All supplies of a robot arm enter through one plate at the back of its base. x counts from the middle, heights from the base's foot.

- Base: six M4 threads at x = ±44, heights 17, 61 and 133, round a 76 × 114 mm window centred at 75. The land reaches x = ±51 and height 143, where a step ends it. A soft gasket lies between.
- Heavy-duty socket centred at height 88: opening 60 × 35 mm, four M4 screws at (±41.5, 72) and (±41.5, 104).
- Brake switch at (−2, 122) and air inlet at (−25, 121), each for a 10 mm hole.
- Earth stud M4 at (25, 124), in electrical contact with the plate.
- Circuit board inside, on M3 posts at (±32, 24) and (±32, 58).
- Plugs are pushed and pulled here; IP65.
- 1,200 a year.

Besides its own six screw holes the plate has twelve holes and openings, and nine of them are threads. That sets the thickness: 6 mm gives the M4 screws one and a half diameters of thread and takes the 5 mm studs of the M3 posts, with no nuts behind. It also makes the plate eight times as stiff as 3 mm sheet, which matters where the screws stand up to 88 mm apart on a gasket and plugs are pulled.

It is milled from 6061-T6 in one clamping and then faced to thickness. The metal stays bare, because the earth stud relies on contact with it.

The outline is 100 by 134 mm with 8 mm corners and stays within the land. The socket's opening has 4 mm corners, which a cutter leaves anyway, and 20 mm of plate remains on either side of it. The threads go right through, so they are set with sealing thread locker to keep water out.

CAD program (FreeCAD, mm):

```python
"""Connector panel."""

import FreeCAD as App
import Part
from FreeCAD import Vector


def both_x(spots):
    return [(side * x, y) for x, y in spots for side in (1, -1)]


CLEAR = {3: 3.4, 4: 4.5, 5: 5.5, 6: 6.6, 8: 9, 12: 13.5}
PANEL_Z = 75
PANEL_SIZE = (100, 134)
PANEL_T = 6
PANEL_SPOTS = both_x([(44, PANEL_Z + z) for z in (-58, -14, 58)])
SOCKET_Z = 88
SOCKET_CUT = (60, 35)
SOCKET_SPOTS = both_x([(41.5, SOCKET_Z - 16), (41.5, SOCKET_Z + 16)])
SELECTOR_SPOT = (-2, 122)
AIR_SPOT = (-25, 121)
EARTH_SPOT = (25, 124)
BOARD_Z = 41
BOARD_SPOTS = both_x([(32, 17), (32, -17)])


def oblong(size, r, centre, low, high):
    """A block with rounded upright edges between two heights."""
    corner = Vector(centre[0] - size[0] / 2, centre[1] - size[1] / 2, low)
    box = Part.makeBox(size[0], size[1], high - low, corner)
    return box.makeFillet(r, [e for e in box.Edges if e.BoundBox.ZLength > (high - low) / 2])


def drill(shape, *groups):
    """Cuts groups of through holes."""
    tools = [Part.makeCylinder(d / 2, PANEL_T + 2, Vector(x, y, -1)) for spots, d in groups for x, y in spots]
    return shape.cut(tools)


# Spots and diameter of each group
PANEL_HOLES = [(PANEL_SPOTS, CLEAR[4]),
               ([*SOCKET_SPOTS, EARTH_SPOT], 4),
               ([SELECTOR_SPOT], 10),
               ([AIR_SPOT], 10),
               ([(x, BOARD_Z + y) for x, y in BOARD_SPOTS], 3)]

panel = oblong(PANEL_SIZE, 8, (0, PANEL_Z), 0, PANEL_T)
panel = panel.cut(oblong(SOCKET_CUT, 4, (0, SOCKET_Z), -1, PANEL_T + 1))
panel = drill(panel, *PANEL_HOLES)

result = panel
Part.show(result)
```
